- Holds a robot's hip-pitch drive by its front ring and fixes it to the pelvis.
- Datum: centre of the drive's output face; depths run back from it, x level, y down, angles from x toward y.
- Drive: 80 mm body with its shoulder at depth 7, a 64 mm spigot, and six M3 threads on a 72 mm circle, every 60° from 0°. A 2.5 mm dowel on that circle stands at 210° on one hip and 330° on the other. The 58 mm flange turns in the middle.
- Pelvis: lands at depth 10, with M4 threads at (±44.5, ±6.5) and (±9, −45) and 2.5 mm dowels at (±44.5, 0).
- The leg's bracket sweeps past at depth 0; nothing may reach it, screw heads included.
- Cover: an 84 mm round opening; outside it, stay deeper than 3.4.
- Torque: 70 Nm peak, reversing. Yearly need: 200.

Everything here happens within 10 mm of depth, so the part is a stepped plate, milled from 7075-T6.

The ears that reach the pelvis are 6 mm thick and end at depth 4, under the cover. Inside the cover's opening an 82 mm disc rises to depth 1, leaving 1 mm to the moving bracket and 1 mm all round to the cover. The drive's shoulder sits in an 80.6 mm recess from behind, and its spigot is centred in a 64 mm bore.

All heads are sunk flush. That leaves 3 mm under the M3 heads but only 2 mm under the M4 ones. The thinnest place in the load path is beside the four M4 heads at the sides: their counterbores and the drive's recess overlap for 1 mm of depth, with a 0.9 mm wall between them. It is local, but the 6 mm ears join the disc by a neck of only 3.1 mm, between the recess's inner corner and the foot of the disc's step.

The screws' grip carries the torque: 70 Nm at 45 mm and a friction of 0.15 asks 1.7 kN of each M4, and even class 8.8 gives about 4 kN. The dowels, in 2.6 mm holes, back it up after a slip of up to 0.1 mm: 70 Nm over 89 mm is 790 N each. The drive's M3 screws have less to spare: at 36 mm the same torque asks 2.2 kN of each, which class 8.8 barely gives, so they must be class 12.9, good for about 4 kN.

Two holes for the drive's dowel, one for each position, let the same piece serve both hips.

The model, in build123d:

```python
"""Hip mount. The origin is the centre of the drive's output face; Z points out of it, so depths are negative."""

import math
from collections import namedtuple
from build123d import *

Drive = namedtuple("Drive", "name motor d length proud flange pilot circle bolt bearing lip clamp back ring module faces rim stator pin stub tie rated peak speed")
LARGE = Drive("Large", "Large", 80, 62, 7, 58, 35, 50, 5, (50, 66, 8), 3.5, (4, 12, 25), 2, 66.5, 0.75, (7.5, 3), 3, (58, 36, 11, 2.5), 6, (25, 7), 35, 25, 70, 860)
DOWEL_D = 2.5
FRONT_DOWEL = 90
HEXAGON = range(0, 360, 60)
ADD = Mode.ADD
CUT = Mode.SUBTRACT
SKETCH_PLANES = {"x": (Plane.YZ, (1, 0, 0)), "y": (Plane.XZ, (0, 1, 0)), "z": (Plane.XY, (0, 0, 1))}


def polar(radius, degrees):
    return radius * math.cos(math.radians(degrees)), radius * math.sin(math.radians(degrees))


def disc(d, u=0, v=0):
    return Face(Wire.make_circle(d / 2, Plane((u, v, 0))))


def closed(bends):
    """A face from bends (start, middle, end), joined by straight lines."""
    edges = []
    for (a, middle, b), (c, _, _) in zip(bends, bends[1:] + bends[:1]):
        if (b - a).length > 1e-6:
            edges.append(Edge.make_three_point_arc(a, middle, b))
        if (c - b).length > 1e-6:
            edges.append(Edge.make_line(b, c))
    return Face(Wire(edges))


def outline(*corners):
    """A polygon through corners (u, v), or (u, v, radius) where it is rounded."""
    points, bends = [Vector(*c[:2]) for c in corners], []
    for k, (corner, p) in enumerate(zip(corners, points)):
        radius = corner[2] if len(corner) > 2 else 0
        a, b = (points[k - 1] - p).normalized(), (points[(k + 1) % len(points)] - p).normalized()
        half = math.radians(a.get_angle(b)) / 2
        reach = radius / math.tan(half)
        bends.append((p + a * reach, p + (a + b).normalized() * (radius / math.sin(half) - radius) if radius else p, p + b * reach))
    return closed(bends)


def belt(*wheels):
    """The outline of a belt laid anticlockwise round circles (u, v, radius); a negative radius is a hollow."""
    normals = [math.atan2(b[1] - a[1], b[0] - a[0]) - math.acos((a[2] - b[2]) / math.dist(a[:2], b[:2])) for a, b in zip(wheels, wheels[1:] + wheels[:1])]
    bends = []
    for k, (u, v, r) in enumerate(wheels):
        start = normals[k - 1]
        sweep = (normals[k] - start) % math.tau if r >= 0 else -((start - normals[k]) % math.tau)
        bends.append(tuple(Vector(u + r * math.cos(start + sweep * t), v + r * math.sin(start + sweep * t)) for t in (0, 0.5, 1)))
    return closed(bends)


def pad(axis, sketch, start, end, mode=ADD):
    plane, way = SKETCH_PLANES[axis]
    extrude(sketch.moved(Pos(Vector(way) * start) * plane.location), amount=end - start, dir=way, mode=mode)


def spun(profile):
    """A profile of (radius, z) turned about Z."""
    return Solid.revolve(outline(*profile).moved(Plane.XZ.location), 360, Axis.Z)


def tube_profile(bore, d, z0, z1):
    return [(bore / 2, z0), (d / 2, z0), (d / 2, z1), (bore / 2, z1)]


def pattern(places, profile, mode=CUT):
    """One turned feature at each place."""
    feature = spun(profile)
    add([feature.moved(place) for place in places], mode=mode)


def drill(places, d, depth):
    pattern(places, tube_profile(0, d, -depth, 0))


def bore(place, d, depth, lead=0.5):
    """A seat with its lead-in chamfer."""
    pattern([place], [(0, 0), (d / 2 + lead, 0), (d / 2, -lead), (d / 2, -depth), (0, -depth)])


def circle_of(place, pitch_d, angles, z=0):
    return [place * Pos(*polar(pitch_d / 2, a), z) for a in angles]


Thread = namedtuple("Thread", "pitch clear recess head height key")
METRIC = {2: Thread(0.4, 2.4, 4.4, 3.8, 2, 1.5), 3: Thread(0.5, 3.4, 6, 5.5, 3, 2.5), 4: Thread(0.7, 4.5, 7.6, 7, 4, 3), 5: Thread(0.8, 5.5, 9.2, 8.5, 5, 4), 6: Thread(1, 6.6, 11, 10, 6, 5)}
Screws = namedtuple("Screws", "seats size length grip")


def clearance(screws, recess=0, depth=None):
    """Their clearance holes, counterbored for the heads where recess is given."""
    thread = METRIC[round(screws.size)]
    head = [(0, recess), (thread.recess / 2, recess), (thread.recess / 2, 0)] if recess else [(0, 0)]
    depth = depth or screws.grip
    pattern(screws.seats, [*head, (thread.clear / 2, 0), (thread.clear / 2, -depth), (0, -depth)])


FLIP = Rot(180, 0, 0)


def rim_screws(size, face=Location()):
    """They hold the housing to a mounting ring round the output flange."""
    return Screws(circle_of(face, size.d - 8, HEXAGON, -4), 3, 8, size.proud - 4)


def front_dowel(size, face=Location()):
    return circle_of(face, size.d - 8, [FRONT_DOWEL], -size.proud)[0]


def front_mount(size, face, turns=(0,)):
    """In a link: the pilot bore, screw seats and dowel hole of a mounting ring. turns: the ways in which a drive may stand in it."""
    bore(face * Pos(0, 0, -size.proud) * FLIP, size.d - 16, size.proud - 1, 0.3)
    clearance(rim_screws(size, face), 3)
    drill([front_dowel(size, face * Rot(0, 0, a)) * FLIP for a in turns], DOWEL_D + 0.1, size.proud - 1)


EAR_SPAN = (-10, -4)
EARS = [(x, y) for x in (-44.5, 44.5) for y in (-6.5, 6.5)] + [(x, -45) for x in (-9, 9)]  # the pelvis's M4 threads, the same on both hips
PITCH_SOCKET = 30


def ear_screws(place=Location()):
    return Screws([place * Pos(x, y, EAR_SPAN[0] + 2) for x, y in EARS], 4, 10, 2)


def ear_dowels(place=Location()):
    """They locate a hip mount on the pelvis."""
    return [place * Pos(x, 0, EAR_SPAN[0]) for x, _ in EARS[:4:2]]


with BuildPart() as mount:
    pad("z", belt((0, 0, LARGE.d / 2 + 2), *((*EARS[k], 4.8) for k in (1, 0, 4, 5, 2, 3))), *EAR_SPAN)
    pad("z", disc(LARGE.d + 2), EAR_SPAN[1], -1)
    pad("z", disc(LARGE.d + 0.6), EAR_SPAN[0], -LARGE.proud, CUT)
    front_mount(LARGE, Location(), (90 + PITCH_SOCKET, -90 - PITCH_SOCKET))
    clearance(ear_screws(), 4)
    drill([dowel * FLIP for dowel in ear_dowels()], DOWEL_D + 0.1, EAR_SPAN[1] - EAR_SPAN[0])

result = mount.part
```
